Each seat carries a printed identification on its underside: a bar code 40 mm long and 10 mm high, with 5 mm clear at each end, and three lines of text at 4 mm spacing. It sits on smooth coated cloth, centred 126 mm from the seat's axis and midway between two bracket arms. The arms are 90 degrees apart and end at a radius of 121 mm; outward, a stapled hem begins at a radius of 151 mm. The seat slides in and out of bags, so edges must not lift. The quantity is 20,000 a year.

The print sets the size. A 40 mm code with 5 mm at each end makes 50 mm. Its 10 mm height, three lines at 4 mm and 2 mm of margin above and below make 26 mm.

With the long side across the radius, the outer corners lie at √(139² + 25²) = 141 mm from the axis, so they stay 10 mm clear of the hem and the whole label sticks to flat cloth. It is self-adhesive white paper, 0.2 mm thick, which prints well and costs next to nothing.

The corners are rounded to 1 mm, since a sharp corner is the first place to peel when the seat rubs in a bag. A steel-rule die cuts it.

CAD program (FreeCAD, mm):

```python
"""Label. Origin at the centre of its adhesive face, not on the seat's axis; Z points out of the printed face."""

import FreeCAD as App
import Part
from FreeCAD import Vector

LABEL_L = 50
LABEL_W = 26
LABEL_R = 1
LABEL_T = 0.2

label = Part.makeBox(LABEL_L, LABEL_W, LABEL_T, Vector(-LABEL_L / 2, -LABEL_W / 2, 0))
upright_edges = [e for e in label.Edges if abs(e.tangentAt(e.FirstParameter).z) > 0.99]
result = label.makeFillet(LABEL_R, upright_edges)

Part.show(result)
```
